A lineman tightens an overhead cable clamp with a 13 mm socket and no torque wrench. The nut itself must decide when the clamp is tight, and must show it afterwards.

- Thread: M8 × 1.25 on a class 8.8 bolt, with 8.8 kN left in it.
- Tightening must end by itself between 12 and 16 N·m.
- It bears on a loose steel washer, 22 mm outside with an 8.4 mm hole.
- As the clamp closes, the bolt's end rises from 8 mm to as much as 26 mm above the washer. It must not touch the socket or disturb the torque limit.
- After tightening, an ordinary spanner must still be able to remove the nut.
- Height above the washer: 30 mm at most.
- Outdoors; 500,000 a year.

A head that twists off limits the torque and leaves a visible sign. The nut therefore has two hexagons: 13 mm on top for the socket and 16 mm below for removal.

Between them is a neck of 11 mm outside and 10.2 mm inside. In 6061-T6, at 207 MPa shear strength, it breaks at 207 × (2π/3)(5.5³ − 5.1³) = 14.6 N·m.

The 10.2 mm bore starts below the neck and runs out through the top, so the M8 bolt rises through it without touching. At 26.4 mm high, the nut still covers the bolt's end at 26 mm. The 12.6 mm barrel passes inside a 13 mm socket.

Both hexagons are cold headed, which wastes little metal. Barrel, neck and bore are then turned in one chucking, because 0.02 mm of the 0.4 mm wall shifts the torque by 5%. Each lot needs a break test.

The model, in OpenSCAD:

```openscad
// Shear nut.

$fn = 96;

PLAY = 0.1;
THREAD = 8;
NUT_H = 26.4;
NUT_AF = 16;
NUT_HEX_H = 9.8;
NUT_CONE = 37;
NUT_SEAT_D = 15.4;
NUT_CHAMFER = 0.9;
SHEAR_AF = 13;
SHEAR_H = 4.7;
SHEAR_CHAMFER = 0.4;
BARREL_D = 12.6;
BORE_D = 10.2;
GROOVE_W = 1.4;
NECK_D = 11;  // the neck twists off at 14.6 N m
NECK_W = 0.8;
BORE_DEPTH = 10.5;
BORE_SLOPE = 20;

// Radius to the corners of a hexagon, from its width across flats.
function corner_r(af) = af / 2 / cos(30);

// Radius and height of the nut's outside over its corners, from the bearing face up.
function nut_profile() =
    let (
        big = corner_r(NUT_AF) + PLAY,
        small = corner_r(SHEAR_AF) + PLAY,
        neck = NUT_H - SHEAR_H,
        shoulder = NUT_HEX_H - (big - BARREL_D / 2) * tan(NUT_CONE)
    )
    [
        [NUT_SEAT_D / 2, 0],
        [big, NUT_CHAMFER],
        [big, shoulder],
        [BARREL_D / 2, NUT_HEX_H],
        [BARREL_D / 2, neck - GROOVE_W],
        [NECK_D / 2, neck - NECK_W],
        [NECK_D / 2, neck],
        [small, neck],
        [small, NUT_H - SHEAR_CHAMFER],
        [SHEAR_AF / 2 - PLAY, NUT_H]
    ];

floor_z = NUT_H - BORE_DEPTH;
thread_top = floor_z - (BORE_D - THREAD) / 2 * tan(BORE_SLOPE);

module hexagon(af, height) {
    cylinder(r = corner_r(af), h = height, $fn = 6);
}

module nut() {
    intersection() {
        union() {
            hexagon(NUT_AF, NUT_HEX_H);
            hexagon(SHEAR_AF, NUT_H);
        }
        rotate_extrude()
            polygon(concat(nut_profile(), [
                [BORE_D / 2, NUT_H],
                [BORE_D / 2, floor_z],
                [THREAD / 2, thread_top],
                [THREAD / 2, 0]
            ]));
    }
}

nut();
```
